Where the lead leaves a small steering servo, a seal must keep out dust and splashes and pass any tug on the lead to the case instead of the solder joints. The lead is a flat ribbon of three 1.3 mm cores, 3.9 mm wide; it runs through the middle of a notch 5.6 mm wide and 2.9 mm high in an end wall 1.5 mm thick, and the next case part and its seal cord close the notch from above when the case is screwed together. Expect -10 to 50 °C, traces of grease and frequent bending outside the wall, for 2,000 servos a year.

The seal has to be soft, resist grease and grip both wall and lead, so it is moulded in nitrile rubber, with a side core for the ribbon's slot.

The neck is 6.0 mm wide and 3.3 mm high, 0.2 mm more than the notch on every side. Closing the case squeezes it on to the lead. About 1 mm of rubber surrounds the ribbon, enough to take up that squeeze.

Flanges 7.4 mm wide stand on both faces of the 1.5 mm wall, so a pull either way ends on metal; the ribbon is bonded into its slot to pass the pull on. They widen only sideways, which lets the lid slide over the grommet.

Outside, the rubber tapers to 5.8 mm and ends 2.4 mm from the wall. This keeps the lead from bending sharply at the edge.

The part in FreeCAD (millimetres):

```python
"""Grommet. The origin lies on the lead's axis, in the outer face of the end wall."""

import math

import FreeCAD as App
import Part
from FreeCAD import Vector

LENGTH = 41
RIM_LENGTH = 39.2
LIP_WALL = 0.6
LEAD_NOTCH_WIDTH, LEAD_NOTCH_DEPTH = 5.6, 2.9
GROMMET_WIDTH, GROMMET_TIP, GROMMET_FLANGE, GROMMET_BOOT = 7.4, 5.8, 0.9, 2.4
GROMMET_SQUEEZE = 0.2  # a side; the notch presses the rubber on to the lead
WIRE_D = 1.3
GROMMET_WALL = (LENGTH - RIM_LENGTH) / 2 + LIP_WALL


def lead_slot():
    """The section of the three-core ribbon."""
    r, web = WIRE_D / 2, WIRE_D / 4
    near = math.sqrt(r**2 - web**2)  # where the web leaves the middle core
    far = WIRE_D - near  # where it meets the outer cores
    a, b, c, d = [Vector(x, 0, web) for x in (-far, -near, near, far)]
    e, f, g, h = [Vector(x, 0, -web) for x in (far, near, -near, -far)]
    curves = [
        Part.LineSegment(a, b),
        Part.Arc(b, Vector(0, 0, r), c),
        Part.LineSegment(c, d),
        Part.Arc(d, Vector(WIRE_D + r, 0, 0), e),
        Part.LineSegment(e, f),
        Part.Arc(f, Vector(0, 0, -r), g),
        Part.LineSegment(g, h),
        Part.Arc(h, Vector(-WIRE_D - r, 0, 0), a),
    ]
    return Part.Face(Part.Wire([curve.toShape() for curve in curves]))


neck, flange, inside = LEAD_NOTCH_WIDTH / 2 + GROMMET_SQUEEZE, GROMMET_WIDTH / 2, -GROMMET_WALL - GROMMET_FLANGE
half = [(flange, inside), (flange, -GROMMET_WALL), (neck, -GROMMET_WALL), (neck, 0), (flange, 0), (flange, GROMMET_FLANGE), (GROMMET_TIP / 2, GROMMET_BOOT)]
height = LEAD_NOTCH_DEPTH / 2 + GROMMET_SQUEEZE  # each way from the lead's axis

outline = half + [(-x, y) for x, y in reversed(half)]
plan = Part.Face(Part.makePolygon([Vector(x, y, -height) for x, y in outline + outline[:1]]))
grommet = plan.extrude(Vector(0, 0, 2 * height))

# the upright edges at both ends
ends = [
    e for e in grommet.Edges
    if abs(e.CenterOfMass.z) < 1e-4
    and (e.CenterOfMass.y < inside + 1e-4 or e.CenterOfMass.y > GROMMET_BOOT - 1e-4)
]
grommet = grommet.makeFillet(GROMMET_FLANGE / 2, ends)

slot = lead_slot().translated(Vector(0, -GROMMET_WIDTH, 0))
grommet = grommet.cut(slot.extrude(Vector(0, 2 * GROMMET_WIDTH, 0)))

result = grommet
Part.show(result)
```
